A machine tool's switchgear, 140 kg in all and up to 285 deep, is to be wired on a bench and then set into its cabinet as one unit.

X from the cabinet's centre, Y forward from its back wall, Z up from its floor.
- Frame posts behind the 2 mm back wall have M10 threads at X −1062, −12 and 1086, each at Z 67, 895 and 1605.
- Arms of the frame support the floor from below.
- Front opening: X ±1108, up to Z 1778, with a lip 18 high along the floor.
- A cable entry on the back wall begins at Z 1637.
- Heads of the cabinet's own M10 screws stand out from the back wall at X −1050, 0 and 1098, Z 30.
- Devices fasten with M5, M6 and M8 screws, and their cases must be earthed through the carrier.
- Dry, warm; 40 a year.

I let the floor take the weight, 140 kg of switchgear and 90 kg of plate: the plate stands on a flange 30 mm deep, and the nine M10 screws only keep it from tipping forward. That also makes fitting easier: once the unit is over the lip, it only has to be kept upright until the screws are in.

But 230 kg can't be lifted over the lip by hand, so the top band has two 14 mm holes for shackles, at X ±700 and 18 mm below the edge. The cabinet's lid keeps a crane out, so the lifting beam is locked onto a fork truck's forks and reaches in from the front. The opening leaves 125 mm above the raised unit: the shackles take 35 and the beam, in line with the forks, 60. The shackles also reach behind the sheet, so the unit is set down 25 mm off the wall and held there until the screws, M10 × 40, are started. Then the shackles come out, and the screws draw it home. The cable entry in the cabinet's floor would stand 2 mm up under the foot while the unit is off the wall, so it is pressed in from below afterwards.

It is one 3 mm sheet, 2,188 mm wide to pass the opening and 1,635 mm high to end below the cable entry. Three bands are folded back onto the cabinet wall, at the foot, the middle and the top. They stiffen the sheet across its width and are the seats for the screws. Between them the device face stands 25 mm off the wall.

Zinc-plated steel needs no paint, so metal cases screwed to it make contact for their earth. Ready galvanised sheet is stocked only up to 1,500 mm wide, and the flat blank is 2,188 by 1,730 mm. So it is cut from plain steel sheet 2,000 mm wide, and plated after bending and tapping. Laser-cut holes are tapped directly in the sheet for the devices. The M10 holes are 12.5 mm, to take up the scatter of the welded posts, and 24 mm holes clear the cabinet's screw heads.

The model, in CadQuery:

```python
"""Mounting plate. It stands on the cabinet's floor, over the frame's arms. Three folds stiffen it, and are bolted through the cabinet's back to the frame's posts.

Coordinates are the machine's: the cabinet's centre is at X 770, the inside of its back wall at Y 1300 and the top of its floor at Z 545."""

import cadquery as cq

SHEET = 2
PLATE = 3
RIGHT_X = 1900
REAR_Y = 1300
TUBE = 60
REAR_POSTS_X = (-280, 770, RIGHT_X - SHEET - TUBE / 2)

CABINET_Z = (543, 2343)
MOUNTING_PLATE_Y = REAR_Y + 25
DRIVES_Z = 1850
DIN_Z = 1300
TERMINALS_Z = 760
POWER_RAIL_X = (220, 1430)
DIN_X = (-190, 750)
EARTH_BAR_X = (1100, 1480)
EARTH_BAR_Z = 760
MOUNTING_PLATE_X, PLATE_SEATS_Z, PLATE_SEAT = (-312, 1876), (612, 1440, 2150), 60
SWITCHGEAR = {  # height, (x, z) of the middle
    "Main breaker": (165, (1700, 1750)),
    "Line reactor": (240, (1640, 820)),
    "Contactor": (160, (1700, 1300)),
    "Controller": (240, (-75, DRIVES_Z)),
    "Terminal rail": (50, (500, TERMINALS_Z)),
}
WIDE_CLEARANCE = {10: 12.5}  # holes far apart in a panel take up the scatter of the frame behind it


def about(middle, half):
    return middle - half, middle + half


def grown(span, by):
    return span[0] - by, span[1] + by


def grid(xs, zs):
    return [(x, z) for x in xs for z in zs]


face, foot = MOUNTING_PLATE_Y - PLATE, CABINET_Z[0] + SHEET
top = PLATE_SEATS_Z[-1] + PLATE_SEAT / 2


def folds(by):
    """The (y, z) corners of the folded sheet, at a depth from its rear side."""
    rear, front = REAR_Y + by, face + by
    line = [(REAR_Y + 30, foot + by), (rear, foot + by)]
    for below, above in zip(PLATE_SEATS_Z, PLATE_SEATS_Z[1:]):
        low, high = below + PLATE_SEAT / 2 - by, above - PLATE_SEAT / 2 + by
        line += [(rear, low), (front, low), (front, high), (rear, high)]
    return [*line, (rear, top)]


def bends(*ys):
    """Picks the corners of the folds that lie at these y, without the sheet's top end."""
    return lambda e: e.Center().z < top - 1 and any(abs(e.Center().y - y) < 0.01 for y in ys)


gear_screws = [(x, end) for height, (x, z) in SWITCHGEAR.values() for end in about(z, height / 2 + 10)]
din_screws = grid(grown(DIN_X, -15), [DIN_Z])

plate = (
    cq.Workplane("YZ", origin=(MOUNTING_PLATE_X[0], 0, 0))
    .polyline([*folds(0), *reversed(folds(PLATE))])
    .close()
    .extrude(MOUNTING_PLATE_X[1] - MOUNTING_PLATE_X[0])
)

# inside and outside radii of the bends
plate = plate.edges("|X").filter(bends(REAR_Y + PLATE, face)).fillet(PLATE)
plate = plate.edges("|X").filter(bends(REAR_Y, face + PLATE)).fillet(2 * PLATE)

plate = (
    plate.copyWorkplane(cq.Workplane("XZ", origin=(0, REAR_Y, 0)))
    # room for the heads of the cabinet's screws
    .pushPoints(grid(REAR_POSTS_X, [575]))
    .hole(24)
    # clearance holes to the frame's posts
    .pushPoints(grid([x - 12 for x in REAR_POSTS_X], PLATE_SEATS_Z))
    .hole(WIDE_CLEARANCE[10])
    # holes in the top band for the shackles that lift the wired unit
    .pushPoints(grid(about(REAR_POSTS_X[1], 700), [top - 18]))
    .hole(14)
    # tapped holes: M5 for the gear and the DIN rail, M6 for the power rail, M8 for the earth bar
    .pushPoints(gear_screws + din_screws)
    .hole(5)
    .pushPoints(grid(grown(POWER_RAIL_X, -150), about(DRIVES_Z, 225)))
    .hole(6)
    .pushPoints(grid(grown(EARTH_BAR_X, -15), [EARTH_BAR_Z]))
    .hole(8)
)

result = plate
```
